In a hand-exercise glove, the fingertip sits in a pocket that pulls it along as the back of the glove curls. Design that pocket's underside.

Datum: the underside of the finger's back panel below the last actuator ring, x forward.

- The panel is 25 mm wide and ends in a half circle of 12.5 mm radius, centred at x = 16.5. The pocket is overlocked to this edge.
- Behind the datum the panel curves 12° toward the palm, on a 109 mm radius, until it reaches the ring behind.
- A separate sleeve under the finger ends near that rear ring; the pocket's mouth is tacked to it.
- Fingertips are up to 19 mm broad and 14 mm deep. Short fingers end behind the last ring, so the pocket must hold them too.
- The wearer grips a 0.1 kg object through it.
- Worn on skin, with sweat and daily use.
- 60,000 a year, three per glove.

Short fingers decide the length. If the pocket began at the last ring, they would never reach it. I run it back under the whole curved part of the panel, to 22.7 mm behind the ring, which makes it about 52 mm long.

The section has 5 mm straight sides and a half-round belly. Inside, that leaves 21 mm of width and 15.5 mm of depth for a finger of 19 × 14 mm. The end is rounded in both directions, following the panel's half circle, so no seam crosses the pad with which the wearer grips.

A double curve like this can't be cut flat without darts, so I stretch the cloth hot over a fingertip form and let it cool there, pressed to shape. Stretched cold, the cloth would spring back flat. It is 2 mm neoprene faced with jersey, thin enough to grip an object through and stretchy enough for thicker fingers. The mouth is cut straight across, which gives a plain edge to tack to the sleeve.

CAD program (FreeCAD, mm):

```python
"""Tip pocket."""

import math
import FreeCAD as App
import Part
from FreeCAD import Vector

RING_HEIGHT = 13  # axis of the bellows above the cloth
BELLOWS = {"knuckle": (28, 4, 8), "short": (22, 4, 7), "middle": (28, 24, 9), "tip": (26, 12, 8), "thumb": (20, 12, 6)}
CLOTH = 2  # neoprene faced with jersey
FINGER_WIDTH, LITTLE_WIDTH, THUMB_WIDTH = 25, 21, 27
FINGERTIP = {FINGER_WIDTH: 29, LITTLE_WIDTH: 24, THUMB_WIDTH: 21}  # from the last ring to the end of the cloth
SLEEVE_SIDE = {FINGER_WIDTH: 5, LITTLE_WIDTH: 5, THUMB_WIDTH: 9}  # straight side of loops and pockets
LAST_BELLOWS = {FINGER_WIDTH: "tip", LITTLE_WIDTH: "tip", THUMB_WIDTH: "thumb"}  # the pocket runs back under all of it, and so takes short fingers too


def bend_radius(kind):
    span, angle, _ = BELLOWS[kind]
    return span / math.radians(angle)


def pocket_bend(width):
    """A point on the axis, along y, about which a pocket follows its panel, back from the last ring, and the angle."""
    kind = LAST_BELLOWS[width]
    return Vector(0, 0, bend_radius(kind) - RING_HEIGHT - CLOTH), BELLOWS[kind][1]


def fingertip(width, inset=0.0, extra=0.0):
    """The underside of a fingertip, pad upward, standing on its seam; x runs forward from the last ring. Extra reaches past the seam."""
    r, centre, side = width / 2 - inset, FINGERTIP[width] - width / 2, SLEEVE_SIDE[width]
    axis, angle = pocket_bend(width)

    # half of the outline, turned into the pad
    corner, tip = Vector(centre, r, side), Vector(centre + r, 0, side)
    middle = Vector(centre + r * math.cos(math.pi / 4), r * math.sin(math.pi / 4), side)
    lines = Part.makePolygon([corner, Vector(0, r, side), Vector(0, 0, side), tip])
    half = Part.Face(Part.Wire(lines.Edges + [Part.Arc(tip, middle, corner).toShape()]))
    pad = half.revolve(Vector(0, 0, side), Vector(1, 0, 0), 180)

    # the whole outline, down to the seam
    other = Vector(centre, -r, side)
    lines = Part.makePolygon([corner, Vector(0, r, side), Vector(0, -r, side), other])
    outline = Part.Face(Part.Wire(lines.Edges + [Part.Arc(other, tip, corner).toShape()]))
    sides = outline.extrude(Vector(0, 0, -side - extra))

    front = pad.fuse(sides).removeSplitter()
    end = min(front.Faces, key=lambda f: f.CenterOfMass.x)
    back = end.revolve(axis, Vector(0, 1, 0), 1.5 * angle)
    return front.fuse(back).removeSplitter()


width = FINGER_WIDTH

axis, angle = pocket_bend(width)
back_end = -axis.z * math.sin(math.radians(angle))
keep = Part.makeBox(100, 2 * width, 100, Vector(back_end, -width, -10))
part = fingertip(width).common(keep)
part = part.cut(fingertip(width, CLOTH, 1))

result = part.removeSplitter()
Part.show(result)
```
